This nut locks a sensor head in a slot with overhanging lips. Heights are from the face that it rests on, radii from the screw's axis.

Parked, it must lie within the head's 5.0 mm width. The screw then drags it clockwise by 90 degrees, and it rises to pull against both lips with 500 N in all. The slot is 5.1 mm wide at the mouth and 6.4 mm under the lips, whose undersides lie 0.9 to 1.6 mm up.

The screw is M3.5 x 0.35; its head begins to widen 2.35 mm up and should stop the nut after 0.75 mm of lift. The pocket has a round opening of 4.94 mm, roofs 1.7 mm up, and one corner as a stop: a face 1.2 mm from the axis for parking and one 1.9 mm from it for the swung position. Oil and coolant reach it. Slight magnetism is acceptable. Yearly need: 500,000.

Two wings on a round hub solve the width problem. Lengthwise, the widest point is the 4.7 mm hub; crosswise, the wings span 6.2 mm and reach 0.55 mm under each lip.

The wings are 0.9 mm thick, the most that the lowest lip admits. Each has its leading face 1.9 mm from the axis and its trailing face 1.2 mm, to meet the two stops. A 4.5 mm boss brings the height to 1.6 mm, so the screw's head stops the nut at 0.75 mm of lift. It stiffens the hub and makes room for 1.25 mm of thread, 3.6 pitches.

Only 0.6 mm of hub surrounds the thread, with an estimated 800 to 1000 MPa at full load. That calls for 17-4PH, age hardened to 40 HRC. Metal injection moulding forms the wings, the boss and the 0.8 mm blends at the leading roots; the cored hole is then tapped. The flat underside carries it through sintering.

The model, in build123d:

```python
"""Clamp nut."""

from build123d import *

HUB_D = 4.7
NUT_R = 0.15
NUT_BLEND = 0.8
NUT_CHAMFER = 0.1
BOSS_D, NUT_H = 4.5, 1.6
NUT_THREAD_L, RELIEF_D = 1.25, 3.5  # above its thread the nut clears the screw's run-out
WING_T, WING_LEAD = 0.9, 1.9  # the leading face, from the screw's axis
NUT_SPAN, WING_TRAIL = 6.2, 1.2  # for a mouth of 5.1, and 6.4 under lips 0.9 to 1.6 above the face that the nut rests on
SCREW_D = 3.5
STANDING = (Align.CENTER, Align.CENTER, Align.MIN)
bore = SCREW_D

with BuildPart() as nut:
    with BuildSketch() as outline:
        with PolarLocations(0, 2), Locations((0, WING_TRAIL)):
            Rectangle(NUT_SPAN, WING_LEAD + WING_TRAIL, align=(Align.MIN, Align.MAX))
        Circle(NUT_SPAN / 2, mode=Mode.INTERSECT)
        Circle(HUB_D / 2)
        corners = outline.vertices().filter_by(lambda v: abs(v.Y) > NUT_R).sort_by(lambda v: abs(v.X))
        fillet(corners[:2], NUT_BLEND)
        fillet([outline.vertices().sort_by_distance(corner)[0] for corner in corners[2:]], NUT_R)
    extrude(amount=WING_T)
    chamfer(nut.edges().group_by(Axis.Z)[0], NUT_CHAMFER)
    Cylinder(BOSS_D / 2, NUT_H, align=STANDING)
    with Locations((0, 0, NUT_H)):
        CounterBoreHole(bore / 2, RELIEF_D / 2, NUT_H - NUT_THREAD_L)

result = nut.part
```
